- Foot of a robot arm that lifts 5 kg; it houses the electronics and carries the first joint. 1,500 a year.
- Datum: table z = 0, vertical axis; front is −y, angles run from +x.
- Table: four M5 bolts from above, 96 circle, at −25, 60, 120 and 205°.
- Joint on top: rim 79.6 across, underside at z 137.2. Its body is 73 across down to z 103, then 70 to z 79. At z 131.7 it has M3 threads every 60° and 3 mm pin holes at 15, 135 and 285°. An O-ring of 1 mm cord seals the corner under the rim.
- From below: boards 74 across, on a 3 mm plate under a 0.8 mm seal. Five M3 screws, 94 circle, at 25, 90, 155, 222 and 318°. The plate stays 0.5 off the table.
- Front: panel 67 × 71, seat at y −44.1, M2.5 screws at x ±30.5, z 8 and 68. Connectors need 53 width up to z 67.
- Side: an earth lead on an M3 screw, at 0°, z 36.
- Peak load: 107 Nm twist and 107 Nm tilt. Dust and splashes.

The electronics enter from below, so the bore can widen downward, from 69.6 at the top to 78 at the floor. A steel core then draws out, and 1,500 a year pays for a permanent die. I cast it in A356, heat treat it to T6, machine the seats and paint it.

The outside flares from an 80 collar to a 110 foot. Each bolt gets a pocket with its floor at z 8 and a solid 12 mm foot below it. Tilting backward puts 107 / (2 × 0.075) = 0.71 kN on each front bolt, and a slanting tilt a little more on one. Both are light for M5.

The top is bored to 73 down to z 102.7. Countersunk holes take the M3 screws, and three close-fitting holes take the pins. A shallow groove round them holds a sealing band.

The floor recess is 4.3 deep: 0.5 gap, 3 plate, 0.8 seal. A flat boss carries the panel, with a tunnel behind it for the connectors, 56 wide at the floor and 53.6 at its top.

The earth lead's thread runs level into a flank that leans 18°. On the flank itself an eye 6 across would touch paint at its lower edge and gape by 6 × tan 18°, about 2, at its upper one. So a flat 8 across is milled there, 1.3 deep at the thread, and masked when the base is painted: the eye lies on bare metal. The flat runs out at its top, where the lead leaves. The thread goes 4.5 deep from the flat, for an M3 × 5 screw, and its drill stops 1.7 short of the bore.

The model, in CadQuery:

```python
"""Base."""

import math
import cadquery as cq

SHOULDER_HEIGHT, SHOULDER_LENGTH = 240.5, 102  # the second axis over the table, and over the first joint's seam
PRESS = 0.02
SEAL_CORNER = 1.4
PITCH = {2: 0.4, 2.5: 0.45, 3: 0.5, 4: 0.7, 8: 1}
CLEARANCE = {2: 2.4, 2.5: 2.9, 3: 3.4, 4: 4.5, 5: 5.5}
SUNK_HEAD, SINK = 2.24, 0.1  # ISO 10642: head over shank, and how far it lies under the surface
DRILL_POINT = 0.3
GAP, RIM = 0.3, 1  # half the running gap at a seam, and the bare rim on each side of it
MOUTH = GAP + RIM
GROOVE = 0.3
SLEEVE = 3  # a link's seat runs this far past its band
COLLAR_SCREWS = 6
SKIRT = 2.5
GASKET_SQUEEZED = 0.4


class COLLAR_PIN:
    """Pull dowels, tight in the module and a slip fit in the link: they carry a collar's load, and fit in one position only."""
    d, angles = 3, (15, 135, 285)


class LARGE:
    """The first joint's module, with the levels of its collar from the seam back."""
    d, seat, lip, band, collar_screw = 80, 73, 2, 7, (3, 8)
    collar = MOUTH + lip + band
    screw_z = collar - band / 2
    motor_z = -32.8  # where its motor housing begins
    seat_depth = SKIRT + 0.5 - motor_z


BASE_HEIGHT = SHOULDER_HEIGHT - SHOULDER_LENGTH
FLARE = [(55, 0), (54.4, 11), (52, 22), (47.3, 35), (43.8, 47), (42, 60), (40.9, 78)]  # (radius, height)
DRAFT = 1
BASE_BORE, BASE_TOP_BORE = 78, 69.6  # at the floor and at the seam
BOLT, BOLT_CIRCLE, BOLT_ANGLES, POCKET, POCKET_FLOOR = 5, 96, (-25, 60, 120, 205), 10.5, 8
PANEL_HEIGHT = 71
PANEL = 2
PANEL_Y = -46.5
FRONT = PANEL_Y + PANEL + GASKET_SQUEEZED
BOSS_WIDTH, BOSS_BLEND, TUNNEL_WIDTH, TUNNEL_HEIGHT = 69.6, 2, 56, 67.5
PANEL_SCREWS, PANEL_SCREW, PANEL_THREAD = [(x, z) for x in (-30.5, 30.5) for z in (8, 68)], 2.5, 5
EARTH_Z, EARTH_THREAD, EARTH_FACE = 36, 4.5, (8, 1.3)  # the flat under the lead's eye: across, and deep at the thread
BOTTOM = 3
BOTTOM_RECESS = 106
BOTTOM_CIRCLE = 94
BOTTOM_ANGLES = (25, 90, 155, 222, 318)
BOTTOM_THREAD = 6
FOOT = 12
FOOT_BLEND = 6.5
BOTTOM_CLEAR, STOP_WASHER = 0.5, (3.2, 9, 0.8)  # the plate lies above the feet, drawn up hard on washers that limit its gasket's squeeze
BOTTOM_TOP = BOTTOM_CLEAR + BOTTOM
RECESS_DEPTH = BOTTOM_TOP + STOP_WASHER[2]


def turned(corners):
    """The solid of revolution about Z through (diameter, z) corners."""
    outline = [(d / 2, z) for d, z in corners]
    return cq.Workplane("XZ").polyline(outline).close().revolve(360, (0, 0, 0), (0, 1, 0)).val()


def cylinder(d, z0, z1):
    return turned([(0, z0), (d, z0), (d, z1), (0, z1)])


def tap_drill(thread, depth):
    """Diameter and depth of the hole under a thread."""
    return thread - PITCH[thread], depth + 1.6 * PITCH[thread]


def tapped(thread, depth):
    """A blind tapped hole, down from z = 0."""
    core, deep = tap_drill(thread, depth)
    return turned([(0, 0), (thread, 0), (thread, -depth), (core, -depth), (core, -deep), (0, -deep - DRILL_POINT * core)])


def countersunk(thread, depth, over=0.0):
    """A clearance hole for a countersunk screw, down from z = 0; its cone goes on up by over."""
    top, hole = SUNK_HEAD * thread + 2 * SINK, CLEARANCE[thread]
    return turned([(0, over), (top + 2 * over, over), (hole, (hole - top) / 2), (hole, -depth), (0, -depth)])


def placed(tool, places):
    """Copies of a tool, one at each place."""
    return cq.Compound.makeCompound([tool.moved(place) for place in places])


def spaced(count, start=0):
    return [start + 360 * k / count for k in range(count)]


def on_circle(d, z, angles, down=False):
    """Places on a bolt circle, looking up, or down."""
    return [cq.Location((0, 0, 0), (0, 0, 1), a) * cq.Location((d / 2, 0, z), (1, 0, 0), 180 * down) for a in angles]


def radial(d, z, angles):
    """Places round a cylinder, looking outward."""
    return [cq.Location((0, 0, 0), (0, 0, 1), a) * cq.Location((d / 2, 0, z), (0, 1, 0), 90) for a in angles]


def on_panel(x, z, behind=0):
    return cq.Location((x, PANEL_Y + behind, z), (1, 0, 0), 90)


def between(rows, at):
    """The row at that distance, on curves that pass through the given rows and never overshoot them."""
    at = min(max(at, rows[0][0]), rows[-1][0] - 1e-9)
    k = max(n for n, row in enumerate(rows) if row[0] <= at)
    rate = lambda n, i: (rows[n + 1][i] - rows[n][i]) / (rows[n + 1][0] - rows[n][0]) if 0 <= n < len(rows) - 1 else 0
    mean = lambda p, q: 2 * p * q / (p + q) if p * q > 0 else 0
    h = rows[k + 1][0] - rows[k][0]
    t = (at - rows[k][0]) / h
    return [(1 + 2 * t) * (1 - t) ** 2 * rows[k][i] + t * t * (3 - 2 * t) * rows[k + 1][i]
            + h * t * (1 - t) * ((1 - t) * mean(rate(k - 1, i), rate(k, i)) - t * mean(rate(k, i), rate(k + 1, i))) for i in range(1, len(rows[0]))]


def collar_section(s):
    """A link's end, from its seam inward: lip, groove for the band, and the seat that takes the module."""
    floor = s.d - 2 * GROOVE
    return [(s.d, MOUTH), (s.d, MOUTH + s.lip), (floor, MOUTH + s.lip), (floor, s.collar + SLEEVE), (s.seat, s.collar + SLEEVE),
            (s.seat, MOUTH + SEAL_CORNER), (s.seat + 2 * SEAL_CORNER, MOUTH)]


def flared_column():
    """The base's outside, up to its collar."""
    neck, slope = (LARGE.d / 2, BASE_HEIGHT - LARGE.collar), math.tan(math.radians(DRAFT))
    return (
        cq.Workplane("XZ")
        .moveTo(*FLARE[0])
        .spline(FLARE[1:], tangents=[(-2 * slope, 1), (-slope, 1)], includeCurrent=True)
        .lineTo(*neck)
        .lineTo(0, neck[1])
        .lineTo(0, 0)
        .close()
        .revolve(360, (0, 0, 0), (0, 1, 0))
    )


def base_outside():
    """The flared column with the panel's boss and the bolt pockets."""
    boss = cq.Workplane("XY").center(0, -35).rect(BOSS_WIDTH, 40).extrude(PANEL_HEIGHT, taper=DRAFT)
    before_panel = cq.Workplane("XZ", origin=(0, FRONT, 0)).rect(200, 400).extrude(50)
    pocket = (
        cq.Workplane("XY", origin=(0, 0, POCKET_FLOOR))
        .center(BOLT_CIRCLE / 2 + 6, 0)
        .slot2D(12 + POCKET, POCKET)
        .extrude(PANEL_HEIGHT, taper=-DRAFT)
    )
    body = (
        flared_column()
        .union(boss)
        # the seams between boss and column
        .edges()
        .filter(lambda e: e.geomType() != "LINE" and e.Center().y < -1 and e.Center().z > 1)
        .fillet(BOSS_BLEND)
        .cut(before_panel)
    )
    for angle in BOLT_ANGLES:
        body = body.cut(pocket.rotate((0, 0, 0), (0, 0, 1), angle))
    return body


def base_inside():
    """The room for controller and first joint, and the tunnel from it to the panel."""
    room = cq.Workplane(obj=cq.Solid.makeCone(BASE_BORE / 2, BASE_TOP_BORE / 2, BASE_HEIGHT))
    tunnel = cq.Workplane("XY").center(0, -35).rect(TUNNEL_WIDTH, 40).extrude(TUNNEL_HEIGHT, taper=DRAFT)
    return room.union(tunnel)


def recess_sketch():
    """The bottom plate's recess, round the four feet."""
    return (
        cq.Sketch()
        .circle(BOTTOM_RECESS / 2)
        .push(on_circle(BOLT_CIRCLE, 0, BOLT_ANGLES))
        .circle(FOOT / 2, mode="s")
        .reset()
        .vertices()
        .filter(lambda corner: abs(corner.Center().y) > 1)
        .fillet(FOOT_BLEND)
        .reset()
    )


AT_BASE_COLLAR = cq.Location((0, 0, BASE_HEIGHT), (1, 0, 0), 180)
EARTH_AT = cq.Location((between([(z, r) for r, z in FLARE], EARTH_Z)[0] - EARTH_FACE[1], 0, EARTH_Z), (0, 1, 0), 90)


def make_base():
    groove_floor = LARGE.d - 2 * GROOVE
    screws = [AT_BASE_COLLAR * place for place in radial(groove_floor, LARGE.screw_z, spaced(COLLAR_SCREWS))]
    # the collar holds a module's housing and faces it, and so has the pins' pattern mirrored
    pins = [AT_BASE_COLLAR * place for place in radial(groove_floor, LARGE.screw_z, [-a for a in COLLAR_PIN.angles])]
    recess = cq.Workplane("XY").placeSketch(recess_sketch()).extrude(RECESS_DEPTH)
    return (
        base_outside()
        .cut(base_inside())
        .union(cq.Workplane(obj=turned(collar_section(LARGE)).moved(AT_BASE_COLLAR)))
        .cut(placed(cylinder(LARGE.seat, MOUTH + 2, LARGE.seat_depth), [AT_BASE_COLLAR]))
        .cut(placed(countersunk(LARGE.collar_screw[0], 4, over=2 * GROOVE), screws))  # under the band
        .cut(placed(cylinder(COLLAR_PIN.d + PRESS, -4, 0), pins))  # under the band
        .cut(recess)
        .cut(placed(cylinder(CLEARANCE[BOLT], -POCKET_FLOOR, 0), on_circle(BOLT_CIRCLE, POCKET_FLOOR, BOLT_ANGLES)))
        .cut(placed(tapped(3, BOTTOM_THREAD), on_circle(BOTTOM_CIRCLE, RECESS_DEPTH, BOTTOM_ANGLES, down=True)))
        .cut(placed(tapped(PANEL_SCREW, PANEL_THREAD), [on_panel(x, z, FRONT - PANEL_Y) for x, z in PANEL_SCREWS]))
        # for an earth lead; the flat stays free of paint
        .cut(placed(cylinder(EARTH_FACE[0], 0, 4), [EARTH_AT]))
        .cut(placed(tapped(3, EARTH_THREAD), [EARTH_AT]))
    )


result = make_base()
```
